Two satellite-positioning antennas stand near the mast of a wing-sail catamaran, on top of a welded aluminium frame. When the boat rights itself, the wing swings down past them.

- Datum: the swing axis, running fore and aft, at y = 0, z = 0.
- The frame offers the top edges of two upright plates at z = 43, each 60 mm long across the boat. Their outer faces are 65 mm apart along the axis. A round bearing boss, 70 mm in diameter, lies on the axis; it passes through both plates and, with the flange of its pin, reaches 66 mm ahead of the forward one.
- Each antenna is 38 mm in diameter and 18 mm high, with a 10 mm radius round its top, weighs 40 g, and is held by one M5 screw from below.
- The antennas must stand side by side, with open space under their screws.
- Nothing, antennas included, may reach 87 mm from the axis.
- Spray, sun, occasional submersion.
- 12 a year.

What limits this shelf is the passing wing, not the load: the antennas weigh 80 g together. Every millimetre of height pushes their top edges toward the 87 mm circle, so I keep the plate at 3 mm.

With the antennas at y = ±41, the centre of each rounded top edge lies at y = 50, z = 54. That is 73.6 mm from the axis, and with the 10 mm radius the antenna reaches 83.6 mm. About 3 mm remains. Between the two there is still 44 mm of free space.

The plate is 128 mm long. It lies across both frame edges, to which it is welded, and runs on forward, so that the two 5.5 mm holes are in the open and a key reaches the screws from below. At y = ±41 the 8.5 mm screw heads clear the boss's sides by 1.75 mm on their way up, so the antennas can hardly move closer together. Its width of 120 mm just covers the antennas. Laser-cut 5052-H32 welds well to the frame and is painted with it. The corners have a 15 mm radius.

The model, in CadQuery:

```python
"""Mast shelf.

X runs forward from the middle of the plate, Z up from its underside, which lies 43 above the swing axis.
The outer face of the forward frame plate is at x = 4.
"""

import cadquery as cq

SIDES = (-1, 1)
MAST_SHELF = (128, 120, 3)
GNSS_AHEAD = 40
GNSS_Y = 41


def flat_plate(size, cut_outs=(), corner=6):
    """A plate with round corners; cut_outs are (x, y, d)."""
    plate = (
        cq.Workplane("XY")
        .box(*size, centered=(True, True, False))
        .edges("|Z")
        .fillet(corner)
    )
    for x, y, d in cut_outs:
        plate = plate.cut(cq.Workplane("XY").center(x, y).circle(d / 2).extrude(size[2]))
    return plate


def make_mast_shelf():
    return flat_plate(MAST_SHELF, [(GNSS_AHEAD, s * GNSS_Y, 5.5) for s in SIDES], corner=15)


result = make_mast_shelf()
```
